Below a robot's cast base is an open room, Ø104, full of wiring. We need its lid. It lies in a recess of Ø122, 5.5 mm deep, and must not touch the bench below. Round the room are five M3 threads on a 112 mm circle, the first at 0°.

A ring of soft foam seals it. The foam is 1.5 mm thick when free, must end up at 1.0 mm, and then presses with 50 kPa at most.

On its inner face the lid carries a cable coupler, a small circuit board and an earth wire, each on short threaded bushes. The arm breathes here through a stick-on membrane of Ø14, centred at (−5, 32) mm from the middle, which needs an opening of 6 mm. Coolant collects under the base. 2,000 are needed yearly.

Coolant lies under this lid, and its inner face has to take bushes without a leak. Stainless 304 suits both: the bushes are stud welded, so they need no holes. A flat disc at this volume is laser cut, with no tool to pay for.

It is Ø121, which leaves 0.5 mm round it in the recess. With 2 mm of steel and 1 mm of squeezed foam, a screw with a 3 mm shoulder seats on the casting and sets the squeeze. The five holes are 4.5 mm, to pass that Ø4 shoulder. The lid's underside then stays 2.5 mm above the bench, more than a button head's 1.7 mm.

The foam pushes with about 0.5 N per mm. Over the 66 mm between screws, a 9 mm strip of this sheet would bow by about 0.1 mm. The only other hole is the 6 mm one for the vent.

The part in build123d (millimetres):

```python
"""Base lid."""

import math
from build123d import *

STEP_HOLE = {3: 4.5, 4: 5.5}
LID_D = 121
LID_T = 2
LID_CIRCLE = 112
LID_ANGLES = range(0, 360, 72)
VENT_AT = (-5, 32)
VENT_HOLE = 6


def polar(d, angles):
    return [(d / 2 * math.cos(math.radians(a)), d / 2 * math.sin(math.radians(a))) for a in angles]


with BuildPart() as lid:
    with BuildSketch():
        Circle(LID_D / 2)
        with Locations(*polar(LID_CIRCLE, LID_ANGLES)):
            Circle(STEP_HOLE[3] / 2, mode=Mode.SUBTRACT)
        with Locations(VENT_AT):
            Circle(VENT_HOLE / 2, mode=Mode.SUBTRACT)
    extrude(amount=LID_T)

result = lid.part
```
